An attendant tips a hot popcorn kettle by this part, bare-handed, many times an hour. It goes on the end of a horizontal steel rod, 12 mm in diameter, that may reach nearly 100 °C; the rod has an M5 thread 14 mm deep in its end face and at least 50 mm of straight length. A closed door stands 65 mm beyond that end face. At the lowest point of the swing the rod's axis passes 47 mm above a steel panel's edge, and knuckles must clear it. A careless pull can reach 120 N at the outer end. Hands and air are greasy. Production is 1,200 a year.

The hand needs a poor conductor that stays hard at 100 °C, which rules out most cheap thermoplastics. I choose phenolic laminate and turn it from bar, so no mould has to be paid for.

It is 90 mm long for a full hand and 25 mm in diameter. At the swing's lowest point that leaves 34 mm for the knuckles. The rod enters a 12.1 mm socket only 30 mm deep, with over 6 mm of phenolic round it, and the outer 60 mm has no rod inside. The end stays 5 mm clear of the door.

A long M5 screw from the outer end draws the grip onto the rod. Its head sits deep in a 9 mm counterbore, where the palm can't touch it.

A 120 N pull at the outer end gives 120 × 60 / 1,450 mm³ = 5 MPa at the socket's bottom, which is little for this material. Both ends have 2 mm chamfers for the hand.

The model, in CadQuery:

```python
"""Grip, standing on its socket's mouth at z = 0; the rod's end face lies at z = 30, and the door is toward +z."""

import cadquery as cq

CLEAR5 = 5.5
HANDLE_D = 12
GRIP_D = 25
GRIP_L = 90
GRIP_SOCKET = 30
GRIP_BORE = 9
GRIP_NECK = 68

grip = (
    cq.Workplane("XY")
    .circle(GRIP_D / 2)
    .extrude(GRIP_L)
    .edges("%CIRCLE")
    .chamfer(2)
    .faces("<Z")
    .workplane()
    .hole(HANDLE_D + 0.1, GRIP_SOCKET)
    .faces(">Z")
    .workplane()
    .cboreHole(CLEAR5, GRIP_BORE, GRIP_L - GRIP_NECK)
)

result = grip
```
